Function: grip one flat pin in a mains connector by spring force alone, and carry 10 A to a wire. Each connector has three, so 1,500,000 are needed a year.

Datum: the pin's axis, with x = 0 at the connector's face.
- Pin: 2 mm thick in y, 4 mm wide in z, with a tip tapered to 0.9 mm over 2 mm. It reaches x = 11.5 at least.
- Three contacts together must hold with 10 to 50 N. Friction is about 0.3.
- No metal ahead of x = 6.4.
- Pocket: 3.8 mm wide (4.6 mm up to x = 8), from z = -2 to 2.4. From x = 15.2 it also reaches down to z = -3.1. A stop at x = 15.2, below z = -2, takes the pull; one at x = 18.65, above z = -0.9, takes the push.
- Wire: 0.75 mm² stranded, 1 mm across, centred on z = -2, in a channel 2.35 mm wide from x = 20.5 to 24.3. Its insulation starts at x = 24.5.

Each contact must hold at least 10 / 3 = 3.3 N, so with two leaves and friction of 0.3 each leaf needs 5.6 N.

The contact is stamped and bent in a progressive die from pre-tinned phosphor bronze strip, 0.5 mm thick, in a 500 MPa temper that both springs and crimps. Two leaves, 3.7 mm wide, stand 1.1 mm apart, so the pin spreads each by 0.45 mm. I estimate 7 N a leaf, to be tested: 2 x 7 x 0.3 = 4.2 N of hold. The root then bends at 7 x 7.4 / (3.7 x 0.5² / 6) = 336 MPa.

The tips flare by 25° to take in the pin, and start at x = 6.7. A U-shaped channel from x = 15.3 to 18.5 joins the leaves; its floor meets the front stop, its rear edges the other. The low tail is rolled round the wire to 2.05 mm across over 3.5 mm. The other bends have an inside radius of 1 mm, twice the strip.

CAD program (CadQuery, mm):

```python
"""Contact."""

from math import cos, radians, sin
import cadquery as cq

PLAY = 0.1
EARTH_OFFSET = 4
POLE_Z = EARTH_OFFSET / 2
WIRE_D = 1
CRIMP_L, BARE, SQUEEZED_D, SQUEEZE_RAMP = 3.5, 0.5, 0.9, 0.3  # stripped wire in a crimp, behind it, and its waist, 15% under the copper's section
STRIP_T, BEND_R, CHANNEL_W, TAIL_H = 0.5, 1, 3.5, 2
BOX_X, BOX_END, CRIMP_X = 15.3, 18.5, 20.5
LEAF_W, LEAF_ROOT, LEAF_L, LEAF_ANGLE, FLARE_L, FLARE_ANGLE = 3.7, 1.2, 6.2, 6.8, 1.3, 25
CRIMP_D = 2.05  # the tail's 2.7 mm2 of strip roll once round the squeezed wire, on an inner radius of 0.9 x the strip
CONTACT_END = CRIMP_X + CRIMP_L
BASE_Z = -POLE_Z - CRIMP_D / 2  # underside of the channel's floor, level with the crimp's
BOX_H, CONTACT_WIRE = STRIP_T + BEND_R + LEAF_W, (CONTACT_END + BARE, 0, -POLE_Z)


def polar(radius, angle):
    return cq.Vector(radius * cos(radians(angle)), radius * sin(radians(angle)))


def make_conductor_end():
    """The stripped end of a core, with the waist that its crimp squeezes; the insulation begins at x = 0"""
    tip, r, waist = -CRIMP_L - BARE, WIRE_D / 2, SQUEEZED_D / 2
    return (
        cq.Workplane("XY")
        .polyline([(tip, 0), (0, 0), (0, r), (-BARE - SQUEEZE_RAMP, r), (-BARE - 2 * SQUEEZE_RAMP, waist),
                   (tip + 2 * SQUEEZE_RAMP, waist), (tip + SQUEEZE_RAMP, r), (tip, r)])
        .close()
        .revolve(360, (0, 0), (1, 0))
    )


def channel(x, height, width=CHANNEL_W, radius=BEND_R + STRIP_T, wall=STRIP_T):
    """The contact's U at x."""
    outer, inner, flat = width / 2, width / 2 - wall, width / 2 - radius
    return (
        cq.Workplane("YZ", origin=(x, 0, BASE_Z))
        .moveTo(-outer, height)
        .lineTo(-outer, radius)
        .tangentArcPoint((-flat, 0), relative=False)
        .lineTo(flat, 0)
        .tangentArcPoint((outer, radius), relative=False)
        .lineTo(outer, height)
        .lineTo(inner, height)
        .lineTo(inner, radius)
        .tangentArcPoint((flat, wall), relative=False)
        .lineTo(-flat, wall)
        .tangentArcPoint((-inner, radius), relative=False)
        .lineTo(-inner, height)
        .close()
    )


def make_leaf():
    """A flared leaf, bent from the strip."""
    root = cq.Vector(BOX_X, (CHANNEL_W - STRIP_T) / 2)
    knee = root - cq.Vector(LEAF_ROOT, 0)
    throat = knee - polar(LEAF_L, LEAF_ANGLE)
    tip = throat - polar(FLARE_L, -FLARE_ANGLE)

    def side(offset):
        """The corners of one side of the strip, from root to tip"""
        return [
            root + polar(offset, 90),
            knee + polar(offset / cos(radians(LEAF_ANGLE / 2)), 90 + LEAF_ANGLE / 2),
            throat + polar(offset / cos(radians((LEAF_ANGLE + FLARE_ANGLE) / 2)), 90 + (LEAF_ANGLE - FLARE_ANGLE) / 2),
            tip + polar(offset, 90 - FLARE_ANGLE),
        ]

    outer, inner = side(STRIP_T / 2), side(-STRIP_T / 2)
    top = BASE_Z + BOX_H
    leaf = (
        cq.Workplane("XY", origin=(0, 0, top))
        .polyline(outer + inner[::-1])
        .close()
        .extrude(-LEAF_W)
    )
    bends = [
        (outer[1], BEND_R + STRIP_T),
        (inner[1], BEND_R),
        (outer[2], BEND_R),
        (inner[2], BEND_R + STRIP_T),
    ]
    for corner, radius in bends:
        middle = (corner.x, corner.y, top - LEAF_W / 2)
        leaf = leaf.edges(cq.selectors.NearestToPointSelector(middle)).fillet(radius)
    return leaf


def make_contact():
    """A channel with two flared leaves in front; its low tail is rolled round the conductor."""
    leaf = make_leaf()
    box = channel(BOX_X, BOX_H).extrude(BOX_END - BOX_X)
    tail = cq.Solid.makeLoft(
        [
            channel(BOX_END, TAIL_H).val(),
            channel(CRIMP_X, CRIMP_D, CRIMP_D, CRIMP_D / 2 - PLAY, STRIP_T + PLAY).val(),
        ],
        True,
    )
    crimp = cq.Workplane("YZ", origin=(CRIMP_X, 0, -POLE_Z)).circle(CRIMP_D / 2).extrude(CRIMP_L)
    return (
        box.union(leaf)
        .union(leaf.mirror("XZ"))
        .union(cq.Workplane(obj=tail))
        .union(crimp)
        .cut(make_conductor_end().translate(CONTACT_WIRE))
    )


result = make_contact()
```
